Each front landing leg of a spraying drone is screwed to the outside of a side beam. The beam's web is only 2.5 mm aluminium sheet, and this part backs it from inside.

- Datum: the centre of the leg's four M5 screws, on the web. They stand 43 mm apart across the leg and 34 mm apart along it. The leg's axis leans back 24.3° from upright. Their heads bear on this part.
- The web is flat from 36 mm below the datum to 61 mm above it. A window starts 43 mm behind, and a bulkhead stands 61 mm ahead.
- A hard landing brings 420 N upward, 127 mm outboard of the web: 53 N·m that bends the web out of its plane.
- The web may be drilled to suit.
- Outdoor use near crop chemicals.
- 6,000 a year.

The web must not buckle round four screws, so the 53 N·m has to reach its full height. A flat plate of 78 × 92 mm does this: it covers the 97 mm flat to within 2.5 mm of each bend and stays clear of the window.

It is 4 mm thick. Bending stiffness goes with the cube of thickness, so plate and web together are (4³ + 2.5³) / 2.5³ = 5 times as stiff as the web alone, even if they can slip on each other.

Four 5.5 mm holes follow the leg's leaning pattern. Four more, of 5.4 mm and 60 × 74 mm apart, take M4 clinch nuts that hold the plate's corners to the web. All holes and the 8 mm corners are laser-cut in one pass from 5052 sheet, with no forming tool. Paint protects it.

The model, in CadQuery:

```python
"""Leg doubler. Spreads a front leg's moment over the beam's whole web

The plate's x and y are the aircraft's y (ahead) and z (up), from the aircraft's origin; the brief's datum lies at x = 72.4, y = 254.1.
The web lies against z = 4 on the right beam and against z = 0 on the left one.
"""

import cadquery as cq

CLEAR = {2.5: 2.9, 3: 3.4, 4: 4.5, 5: 5.5}  # clearance holes
CLINCH_HOLE = 5.4
CROSS_T = 4
BEAM_LOW = 213
BEAM_TOP = 320
DOUBLER_Y, DOUBLER_SIZE, DOUBLER_SCREWS = 73, (78, 92), (60, 74)  # behind each leg socket
SKID_Z = 20
LEG_TOP = 80
LEG_KNEE, LEG_FOOT_Y = (142.5, 95, 204), 178
SOCKET_L = 50
SOCKET_SCREWS = (43, 34)
BEAM_MID = (BEAM_LOW + BEAM_TOP) / 2


def grid(pitch_x, pitch_y):
    return [(a * pitch_x / 2, b * pitch_y / 2) for a in (-1, 1) for b in (-1, 1)]


def leg_plane(side):
    """Origin at the front leg's knee, x outboard, z up its straight top."""
    x, y, z = LEG_KNEE
    return cq.Plane(origin=(side * x, y, z), xDir=(side, 0, 0), normal=(0, y - LEG_FOOT_Y, z - SKID_Z))


SOCKET_MID = LEG_TOP - SOCKET_L / 2


def socket_cuts(screw_hole):
    """Bolt holes of a leg socket and of the doubler behind it, as (y, z)."""
    leg = leg_plane(1)
    bolts = [leg.toWorldCoords((0, y, SOCKET_MID + z)).toTuple()[1:] for y, z in grid(*SOCKET_SCREWS)]
    screws = [(DOUBLER_Y + y, BEAM_MID + z) for y, z in grid(*DOUBLER_SCREWS)]
    return (
        cq.Sketch()
        .push(bolts)
        .circle(CLEAR[5] / 2)
        .reset()
        .push(screws)
        .circle(screw_hole / 2)
        .reset()
    )


holes = cq.Workplane("XY").placeSketch(socket_cuts(CLINCH_HOLE)).extrude(CROSS_T)

doubler = (
    cq.Workplane("XY")
    .center(DOUBLER_Y, BEAM_MID)
    .rect(*DOUBLER_SIZE)
    .extrude(CROSS_T)
    .edges("|Z")
    .fillet(8)
    .cut(holes)
)

result = doubler
```
